A motor controller board, 28.4 by 13.2 mm, must be held on the flat top of a 12 mm wide aluminium arm and kept from touching it. There are chips on its underside. Most are flat, but one tall regulator is centred 1.6 mm outward and 2.4 mm to the right of the board's middle and needs a space 5.2 mm wide. Wires are soldered at both ends, on pads 3 mm across centred 12.2 mm from the middle. The board gives off up to 4.4 W in bursts, and a crash can pull it off the arm with about 9 N. Mechanics must be able to peel it off when they change a bent arm. Allow for 1,200 a year.

Double-sided acrylic foam tape holds, insulates and cushions in one piece, needs no screw holes in a crowded board, and is good for 120 °C. At 3 mm thick it lets the flat chips bed in while the board stays off the metal.

The pad is 20 mm long, so it ends 0.7 mm short of the solder pads, and 11 mm wide, so it stays inside the arm's edges. A notch 5.2 mm wide, open to one side, makes room for the regulator, which would otherwise push the board up. It stops just past the middle, and the remaining 5.3 mm strip keeps the pad in one piece. About 190 mm² of tape is left, so 9 N pulls with only 0.05 MPa. Corners of 1 mm radius suit a simple steel-rule die, which cuts the pads straight from the roll.

The model, in CadQuery:

```python
"""Foam pad. Double-sided acrylic foam tape, good for 120 C; the flat chips under the speed controller bed into it."""

import cadquery as cq

FOAM_L, FOAM_W, FOAM_T, FOAM_R = 20, 11, 3, 1  # ends short of the wire pads
REGULATOR_X, REGULATOR_Y, REGULATOR_ROOM = 1.6, -2.4, 5.2  # the tallest chip underneath stands in a notch of the foam

notch = (
    cq.Workplane("XY")
    .center(REGULATOR_X, REGULATOR_Y + REGULATOR_ROOM / 2 - FOAM_W / 2)
    .rect(REGULATOR_ROOM, FOAM_W)
    .extrude(FOAM_T)
)

pad = (
    cq.Workplane("XY")
    .rect(FOAM_L, FOAM_W)
    .extrude(FOAM_T)
    .cut(notch)
    .edges("|Z")
    .fillet(FOAM_R)
)

result = pad
```
